Along each top edge of a freezer drawer, a part has to tie the end walls and two cross walls together and guide rising boxes. From the drawer's middle and underside, the end walls' ears reach from 121.7 to 133.7 mm and up to 63.5 mm; the cross walls' ears reach from 32.5 to 44.5 mm and lie 49.6 to 58.6 mm high. All the ears' outer faces lie in one plane, 66 mm from the centre line, and the ears are 12 mm long; those of the end walls include the corner to the wall, rounded to 3.1 mm outside. Boxes need clear space up to 64.5 mm from the centre line, and the frame begins at 67.2 mm. A 100 N pull on the drawer's front puts about 30 N of tension in each part. Volume is 6,000 a year, for use at -86 °C.

There is 1.5 mm inside the ears' plane and 1.2 mm outside it. A 0.5 mm strip of stainless steel 304 on the outside leaves 0.7 mm to the frame, and 30 N is little for it.

A bare strip would show the boxes its cut edges. I hem both edges inward, 2 mm deep overall, so the folds stand exactly at 64.5 mm. The hems are bent to 185 degrees, which puts their cut edges behind the folds, and a box touches only round metal. The strip is 15 mm high.

Notches clear the hems away at each ear, for the ear and the welding electrode. They are 13 mm long at the cross walls, which they space, and 8.5 mm at the end walls, where they run out at the hems' ends. What remains of the upper hem hooks over the end walls' ears. The ends turn in by 25 degrees, to lead into the frame. Two long hems, notches and turned ends on 6,000 parts a year justify a stamping die.

The model, in CadQuery:

```python
"""Rail. Ties the tops of walls and dividers together. A box meets only its two round folds; its notches space the dividers.

The origin is at the drawer's middle in X, on the strip's outer face, 66.5 mm from the centre line, and at
mid-height, 57 mm above the drawer's underside. Y points to the boxes, Z up.
"""

import math

import cadquery as cq

SHEET = 0.6  # shelves, back and trays
THIN = 0.5  # rails, dividers and label holders
SIDES = (-1, 1)
BAYS = 3
BAY_L = 88
BAY_PITCH = BAY_L + THIN
TRAY_L = BAYS * BAY_PITCH - THIN + 4 * SHEET  # a tab and a wall at each end
EAR = 12  # weld flanges of end walls, lips and dividers
DIVIDER_X = (BAY_PITCH + THIN) / 2
RAIL_L, RAIL_H = TRAY_L - 8, 15
RAIL_HEM, RAIL_HEM_ANGLE = 6.9, 185  # two hems, overbent so that their cut edges lie behind the folds
TOE, TOE_H, TOE_ANGLE, TOE_SPAN = 2, 7, 25, RAIL_L + 4  # its ends turn in round the ears' corners
NOTCH_L, NOTCH_H = EAR + 1, 2.5 * THIN  # clears the hems away for an ear and its electrode
HOOK = 3.5  # what a notch leaves of the upper hem
NOTCH_X = [s * (x - EAR / 2) for s in SIDES for x in (DIVIDER_X, TRAY_L / 2)]


def hem(plane, depth, t, angle=180):
    """Section of an open hem, about the top of the face that it turns away from."""
    a = math.radians(180 - angle)
    leg = depth - 2 * t

    def point(r, along):
        return (
            2 * t + r * math.cos(a) + along * math.sin(a),
            -2 * t + r * math.sin(a) - along * math.cos(a),
        )

    return (
        plane.moveTo(0, -2 * t)
        .threePointArc((2 * t, 0), point(2 * t, 0))
        .lineTo(*point(2 * t, leg))
        .lineTo(*point(t, leg))
        .lineTo(*point(t, 0))
        .threePointArc((2 * t, -t), (t, -2 * t))
        .close()
    )


def flange(plane, foot, height, t, lean=0):
    """Section of a wall bent up from its foot, about the outside corner."""
    a = math.radians(90 - lean)
    setback = 2 * t * math.tan(a / 2)

    def point(along, inward):
        return (
            along * math.cos(a) - inward * math.sin(a),
            along * math.sin(a) + inward * math.cos(a),
        )

    return (
        plane.moveTo(-foot, 0)
        .lineTo(-setback, 0)
        .tangentArcPoint(point(setback, 0), relative=False)
        .lineTo(*point(height, 0))
        .lineTo(*point(height, t))
        .lineTo(*point(setback, t))
        .tangentArcPoint((-setback, t), relative=False)
        .lineTo(-foot, t)
        .close()
    )


rail = (
    hem(cq.Workplane("YZ", origin=(0, 0, RAIL_H / 2)), RAIL_HEM, THIN, RAIL_HEM_ANGLE)
    .extrude(RAIL_L / 2, both=True)
    .mirror("XY", union=True)
    .union(cq.Workplane("XY").box(RAIL_L, THIN, RAIL_H - 4 * THIN, centered=(True, False, True)))
)

# notches, through the lower fold and both legs
corner = (True, False, False)
for x in NOTCH_X:
    rail = rail.cut(
        cq.Workplane("XY", origin=(x, 0, -RAIL_H / 2)).box(NOTCH_L, THIN, NOTCH_H, centered=corner)
    ).cut(
        cq.Workplane("XY", origin=(x, THIN, -RAIL_H / 2)).box(NOTCH_L, EAR, RAIL_H - HOOK, centered=corner)
    )

# toes
toes = (
    flange(
        cq.Workplane("XY", origin=(TOE_SPAN / 2, 0, NOTCH_H - RAIL_H / 2)),
        TOE_SPAN / 2,
        TOE,
        THIN,
        lean=90 - TOE_ANGLE,
    )
    .extrude(TOE_H)
    .mirror("YZ", union=True)
)

result = rail.union(toes)
```
